This shaft joins a reducer to a robot's wheel; 160 are needed a year. Distances run outward from the reducer's output face.

- Output flange: 63 mm across, eight M6 threads on a 50 mm circle, a 31.5 mm centring bore. It floats and gives torque only.
- Two angular-contact bearings, 30 × 55 × 13 mm, start at 19 and 60 mm, with a spacer between them. Their inner rings need a shoulder of up to 39 mm.
- A loose ring fills 73 to 87 mm.
- The 7075 aluminium hub has a 30 mm bore from 87 to 123 mm. A washer and one central screw clamp it against the ring.
- Peak torque is 150 N m. The floor's forces add up to 250 N m of bending at the hub's inner edge, reversing with each turn.
- The wheel must come off outward while the bearings stay.

Bending governs, and it reverses, so I choose tempered 42CrMo4. Everything slides on from the outer end, so the steps only get smaller: a 63 mm flange, a 38 mm shoulder, then one 30 mm seat for bearings, ring and hub, ground in one pass.

Two keys share the torque, in seats opposite each other. Counted as one and a half, they press the hub with 10,000 N / (1.5 × 32 × 3 mm), or about 70 MPa, which 7075 bears. At the seats' inner ends the shaft's section modulus falls to about 2,000 mm³. That makes 125 MPa of bending, before the notch is counted.

The flange is held by friction: eight M6 screws at 13.3 kN, friction 0.15 and 25 mm radius hold 400 N m. A 3 mm pilot centres it. The shaft stops 1 mm short of the hub's face, so the washer clamps the hub and not the shaft. Its end has an M10 thread, 20 mm deep.

The part in build123d (millimetres):

```python
"""Wheel shaft."""

import math
from build123d import *

WHEEL_X = 225
HUB_WEB = (10, 46)
SHAFT_D, KEY, KEY_ANGLES = 30, (8, 7, 32), (0, 180)
OUTPUT_D, OUTPUT_T, OUTPUT_PILOT, OUTPUT_PCD, OUTPUT_BOLTS = 63, 8, (31.5, 3), 50, 8  # ISO 9409-1-50; eight M6 of class 12.9 hold 400 N m by friction
NOSE_X = 221
BEARING, SPACER_L = (SHAFT_D, 55, 13), 28  # 7006, flush ground for 0.1 kN of preload; both spacers are ground together, to within 0.003
BEARING_X = (NOSE_X - 2 * BEARING[2] - SPACER_L, NOSE_X - BEARING[2])
SHAFT_X, SHAFT_END = 148, WHEEL_X + HUB_WEB[1] - 1
KEY_X = WHEEL_X + HUB_WEB[1] - KEY[2] - 0.3  # the end washer shuts the keys in
CLEARANCE = {3: 3.4, 4: 4.5, 5: 5.5, 6: 6.6, 8: 9, 10: 11}
PITCH = {3: 0.5, 4: 0.7, 5: 0.8, 6: 1, 8: 1.25, 10: 1.5}


def level(z):
    return Plane.XY.offset(z)


def ring(pcd, count, start=0):
    return [(pcd / 2 * math.cos(a := math.radians(start + 360 * k / count)), pcd / 2 * math.sin(a)) for k in range(count)]


def shape(corners, grow=0):
    """A face from corners (x, y) or (x, y, radius)."""
    with BuildSketch(mode=Mode.PRIVATE) as s:
        area = sum(p[0] * q[1] - q[0] * p[1] for p, q in zip(corners, [*corners[1:], corners[0]]))
        Polygon(*[p[:2] for p in (corners if area > 0 else corners[::-1])], align=None)
        for p in corners:
            if len(p) > 2:
                fillet(s.vertices().sort_by_distance((p[0], p[1], 0))[0], p[2])
        if grow:
            offset(amount=grow)
    return s.sketch.face()


def slot(length, width):
    with BuildSketch(mode=Mode.PRIVATE) as s:
        SlotOverall(length, width)
    return s.sketch.face()


def pocket(faces, depth, on=Plane.XY):
    """Takes faces away, extruded into a plane."""
    extrude([on * f for f in (faces if isinstance(faces, list) else [faces])], depth, dir=-on.z_dir, mode=Mode.SUBTRACT)


def chamfered(points):
    """(r, z) corners, with those given as (r, z, chamfer) cut off."""
    out = []
    for k, p in enumerate(points):
        for q in (points[k - 1], points[(k + 1) % len(points)]) if len(p) > 2 else ():
            f = p[2] / math.dist(p[:2], q[:2])
            out.append((p[0] + (q[0] - p[0]) * f, p[1] + (q[1] - p[1]) * f))
        out += [p] * (len(p) == 2)
    return out


def spun(points):
    return Solid.revolve(Plane.XZ * shape(chamfered(points)), 360, Axis.Z)


def turned(points):
    """Revolves an (r, z) outline about z."""
    revolve(Plane.XZ * shape(chamfered(points)), Axis.Z)


def holes(on, points, d, depth, sink=0, counterbore=None):
    """Round holes into a plane, with a 90 degree countersink or a counterbore (diameter, depth)."""
    mouth = [(sink / 2, 0), (d / 2, (d - sink) / 2)] if sink else [(counterbore[0] / 2, 0), (counterbore[0] / 2, -counterbore[1]), (d / 2, -counterbore[1])] if counterbore else [(d / 2, 0)]
    tool = spun([(0, 0.5), (mouth[0][0], 0.5), *mouth[not sink:], (d / 2, -depth), (0, -depth)])
    add([on.location * Pos(*p) * tool for p in points], mode=Mode.SUBTRACT)


def blind(on, points, size, thread):
    """Blind tapped holes: the thread, three pitches of tap drill, and its point."""
    r, deep = round(size - PITCH[size] + 0.001, 1) / 2, thread + 3 * PITCH[size]
    tool = spun([(0, 0.5), (size / 2, 0.5), (size / 2, -thread), (r, -thread), (r, -deep), (0, -deep - r * math.tan(math.radians(20)))])
    add([on.location * Pos(*p) * tool for p in points], mode=Mode.SUBTRACT)


OUTPUT_SCREWS = ring(OUTPUT_PCD, OUTPUT_BOLTS)
SHAFT_L, SHAFT_PILOT_R = SHAFT_END - SHAFT_X, (OUTPUT_PILOT[0] - 0.03) / 2
JOURNAL_D, JOURNAL_Z = SHAFT_D + 0.01, BEARING_X[0] - SHAFT_X  # k5 under the bearings and the hub
SHAFT = [(0, -OUTPUT_PILOT[1]), (SHAFT_PILOT_R, -OUTPUT_PILOT[1], 0.5), (SHAFT_PILOT_R, 0), (OUTPUT_D / 2, 0, 0.5), (OUTPUT_D / 2, OUTPUT_T, 0.5), (19, OUTPUT_T), (19, JOURNAL_Z, 0.5),
         (JOURNAL_D / 2, JOURNAL_Z), (JOURNAL_D / 2, SHAFT_L, 1), (0, SHAFT_L)]
SHAFT_THREAD, KEY_DEPTH = (10, 20), 4
KEY_SEATS = [Plane(Rot(0, 0, a) * Plane((SHAFT_D / 2, 0, KEY_X - SHAFT_X), (0, 0, 1), (1, 0, 0)).location) for a in KEY_ANGLES]


def key_seat():
    """From the key's inner end; it runs out at the shaft's end."""
    length = SHAFT_END - KEY_X + 1
    return Pos(length / 2, 0) * slot(length + KEY[0], KEY[0])


with BuildPart() as p:
    turned(SHAFT)
    holes(level(OUTPUT_T), OUTPUT_SCREWS, CLEARANCE[6], OUTPUT_T)
    for seat in KEY_SEATS:
        pocket(key_seat(), KEY_DEPTH + 1, seat.offset(1))
    blind(level(SHAFT_L), [(0, 0)], *SHAFT_THREAD)

result = p.part
```
